Two circuit boards at the back of a robot joint need a common carrier, 500 a year, in a dry housing of 93.4 mm bore. Heights are from its seat: four bays 8 mm wide with M2.5 threads on a 98.4 mm circle, at -18 degrees and every 90. Fixed screw heads below come within 0.3 mm of the seat. A 56 mm encoder ring spins in the centre, and a sensor board hangs over it, its underside at 3.5 mm on 0.5 mm shims, with M2.5 screws on an 80 mm circle at 30, 150, 210 and 270 degrees reaching 2.9 mm below the shims. The drive board stands on 12 mm studs with 3 mm M2.5 threads, on the same circle at 45 degrees and every 90, its underside at 15 mm. Leads rise past the carrier at 0 and 90 degrees, outside radius 42 mm.

All the fixings lie in one plane and the loads are two light boards, so a flat plate is enough. I cut it by laser from 6061 sheet and tap it in a jig.

Thickness is 3 mm. That sets the sensor board's height with its shims, and gives the 3 mm studs a full thread without reaching the screw heads below.

The plate is an 87 mm disc with a 70 mm bore, 7 mm clear of the spinning ring on each side and open for a sensor chip under the board. Four lugs, 7.8 mm wide, drop into the bays and also set the angle. Eight M2.5 threads share the 80 mm circle, with 3.75 mm of metal to the bore and 2.25 mm to the rim. Two rounded notches reach in to radius 41 mm, so the leads pass without being pinched.

The model, in CadQuery:

```python
"""Board mount."""

import math
import cadquery as cq

CLEARANCE = {2.5: 2.9, 3: 3.4, 4: 4.3}  # ISO 273
MOUTH = 0.2  # countersink at a hole's mouth


def spaced(count, *firsts):
    """Angles of one or more even patterns."""
    return sorted((first + k * 360 / count) % 360 for first in firsts for k in range(count))


def on_circle(diameter, angles):
    return [(diameter / 2 * math.cos(math.radians(a)), diameter / 2 * math.sin(math.radians(a))) for a in angles]


LUG_ANGLES = spaced(4, -18)
LUG_PCD = 98.4
LUG_W = 7.8
LEAD_SLOT_ANGLE = 90
BOARD_D = 87
BOARD_PCD = 80
MOUNT_T, MOUNT_BORE, MOUNT_ROUND = 3, 70, 2.2
MOUNT_NOTCHES = [(0, 12, 53), (LEAD_SLOT_ANGLE, 4, 45)]  # angle, radius, distance from the axis
STANDOFFS = spaced(4, 45)
READER_SCREWS = [30, 150, 210, 270]


def lug_corner(edge):
    c = edge.Center()
    return abs(math.hypot(c.x, c.y) - BOARD_D / 2) < 0.01 and abs(c.y) > 0.01


lugs = (
    cq.Workplane("XY")
    .polarArray(LUG_PCD / 2 - 4, LUG_ANGLES[0], 360, len(LUG_ANGLES))
    .slot2D(8 + LUG_W, LUG_W)
    .extrude(MOUNT_T)
)

mount = (
    cq.Workplane("XY")
    .circle(BOARD_D / 2)
    .circle(MOUNT_BORE / 2)
    .extrude(MOUNT_T)
    .union(lugs)
    .edges("|Z")
    .filter(lug_corner)
    .fillet(MOUNT_ROUND)
)

for angle, radius, away in MOUNT_NOTCHES:
    mount = mount.cut(
        cq.Workplane("XY").pushPoints(on_circle(2 * away, [angle])).circle(radius).extrude(MOUNT_T)
    )

result = (
    mount.faces(">Z")
    .workplane(origin=(0, 0, MOUNT_T))
    .pushPoints(on_circle(LUG_PCD, LUG_ANGLES))
    .hole(CLEARANCE[2.5])
    .faces(">Z")
    .workplane(origin=(0, 0, MOUNT_T))
    .pushPoints(on_circle(BOARD_PCD, STANDOFFS + READER_SCREWS))
    .cskHole(2.5, 2.5 + 2 * MOUTH, 90)
)
```
